A gloved hand turns this ring to pull a connector's hinged lid onto its gasket. The ring stays on the lid. Volume is 10,000 a year, for outdoor use and rough handling.

Measure from the centre of the connector's mouth. Two opposite ramps reach 47.5 mm radius on a collar of 42.3 mm radius. Seen from the front, one runs from 52 to 156 degrees clockwise from the middle of the lid's arm, and the other lies opposite. Their rear flanks are a right-hand helix of 7.2 mm lead, 10.5 mm behind the mouth at 90 degrees from the arm. Turning 73 degrees anticlockwise must free the lid and end against its arm, whose side is 14.4 mm from centre. The arm reaches 51.5 mm radius.

The lid's front face is 6.5 mm ahead. Press it close to the seal, which is 72.9 to 74.5 mm in diameter. The ring turns on a 62.8 mm journal, under a cap whose edge is 10.3 mm ahead.

Closing force is about 240 N and torque about 4.2 N m, both to be tested. Allow for 5 N m, with at most 50 N at the fingers. Stay within 135 mm across and 22 mm behind the mouth.

The ring has to reach round the lid's arm, pull on the ramps behind the mouth and push on the lid in front of it. It is therefore a cup with a web, injection moulded in impact-modified, UV-stabilised nylon.

The bore is 105 mm, which clears the arm by 1 mm. Outside it measures 115 mm, so 4.2 N m takes 4.2 / 0.115 = 37 N at each side of the hand. Twelve rounded ribs give a glove its grip.

Two lugs reach in to 44.5 mm radius, so they overlap the ramps by 3 mm. Their flanks follow the same helix, so they bear over their length. Each carries 120 N, 6.5 mm from the wall. At 2.9 mm, their thickness just past the lead-in chamfer, that is 120 × 6.5 × 6 / (27 × 2.9²) = 21 MPa. One end of each is cut flat to meet the arm squarely.

A bead on the 3 mm web, 71.5 mm in mean diameter, presses the lid almost over its seal. Windows in the web let the mould form the lugs' front flanks without slides.

The part in CadQuery (millimetres):

```python
"""Locking ring, in its locked position.

Z points forward from the ring's rear edge, 14.5 mm behind the connector's mouth; the lid's arm is toward +Y.
RAMP_Z and RING_Z count from a plane 77.5 mm behind the mouth.
"""

from math import radians, tan
import cadquery as cq

DRAFT = 0.5
WALL = 3
PLAY = 0.3
BLEND = 0.8
BORE_R = 35.75
RAMP_Z = 67
RAMP_LEAD = 7.2
LUG_R, LUG_SPAN, LUG_INSET = 44.5, (-30, 0), 0.5
RING_Z, RING_L, RING_BORE_R, RING_R, RIM_R, RIM_L = 63, 24.5, 52.5, 55.5, 57.5, 5
RIBS, RIB_R, BEAD_R, GRIP_END = 12, 6, 56, RING_L - 1.2
HUB_R = 29.3
JOURNAL_R = HUB_R + 2.1
THRUST = 0.5
ARM_W = 29
CAP_R = 52.3
UNLOCK = 73


def revolved(*outline, span=(0, 360)):
    """An outline of (r, z) turned about Z."""
    body = cq.Workplane("XZ").polyline(outline).close().revolve(span[1] - span[0], (0, 0, 0), (0, 1, 0))
    return body.rotate((0, 0, 0), (0, 0, 1), span[0])


def post(r, root, tip, draft=DRAFT, rounded=0):
    """A round post, or the core of a hole, that narrows from its root; its tip may be rounded."""
    body = revolved((0, root), (r, root), (r - (tip - root) * tan(radians(draft)), tip), (0, tip))
    return body.edges(">Z").fillet(rounded) if rounded else body


def ramp(r0, r1, z0, z1, span):
    """A right-hand helical strip that would lie between z0 and z1 at angle 0."""
    rise = RAMP_LEAD / 360
    helix = cq.Wire.makeHelix(RAMP_LEAD, rise * (span[1] - span[0]), r0)
    return (
        cq.Workplane("XZ")
        .polyline([(r0, z0), (r1, z0), (r1, z1), (r0 + 0.1, z1)])
        .close()
        .sweep(helix, isFrenet=True)
        .rotate((0, 0, 0), (0, 0, 1), span[0])
        .translate((0, 0, rise * span[0]))
    )


def lug_window():
    # Room in front of a lug, through which the mould forms its flank
    return revolved((LUG_R - 0.5, 0), (RING_BORE_R + 0.02, 0), (RING_BORE_R + 0.25, RING_L), (LUG_R - 2, RING_L), span=LUG_SPAN)


flank = RAMP_Z - RING_Z
lug = ramp(LUG_R, RING_BORE_R + 1, flank - 5, flank, LUG_SPAN)
lug = lug.faces("<Y").edges(">Z").chamfer(1)  # lead-in
lug = lug.intersect(
    cq.Workplane("XY")
    .box(100, 200, 20, centered=(False, True, False))
    .translate((ARM_W / 2 - 0.1, 0, LUG_INSET))  # lands flat on the lid's arm
    .rotate((0, 0, 0), (0, 0, 1), -UNLOCK)
)

ring = revolved((0, 0), (RIM_R, 0), (RIM_R, RIM_L), (RING_R, RIM_L), (RING_R, GRIP_END - 2), (BEAD_R, GRIP_END - 2),
                (BEAD_R, GRIP_END), (CAP_R + 1.6, GRIP_END), (CAP_R + 1.5, RING_L), (0, RING_L))
# Both edges of the rim and the upper edge of the bead
ring = (
    ring.edges("%CIRCLE")
    .filter(lambda e: e.radius() > BEAD_R + 0.1 or (e.radius() > BEAD_R - 0.1 and e.Center().z > GRIP_END - 1))
    .fillet(1.2)
)
rib = post(RIB_R, RIM_L - 2, GRIP_END, rounded=1)
ring = ring.union(
    cq.Workplane("XY")
    .polarArray(RIM_R - RIB_R - 0.1, 180 / RIBS, 360, RIBS)
    .eachpoint(lambda loc: rib.val().moved(loc))
)
ring = ring.cut(post(RING_BORE_R, 0, RING_L - WALL, rounded=BLEND))
ring = ring.faces("<Z").edges(cq.selectors.RadiusNthSelector(0)).fillet(1.2)
ring = ring.cut(post(JOURNAL_R + PLAY, RING_L - WALL, RING_L))
ring = ring.union(
    cq.Workplane("XY", origin=(0, 0, RING_L - WALL - THRUST))
    .circle(BORE_R + 1)
    .circle(BORE_R - 1)
    .extrude(THRUST)
)  # this bead presses the lid shut, right over the seal
for angle in (0, 180):
    ring = ring.cut(lug_window().rotate((0, 0, 0), (0, 0, 1), angle))
    ring = ring.union(lug.rotate((0, 0, 0), (0, 0, 1), angle))

result = ring
```
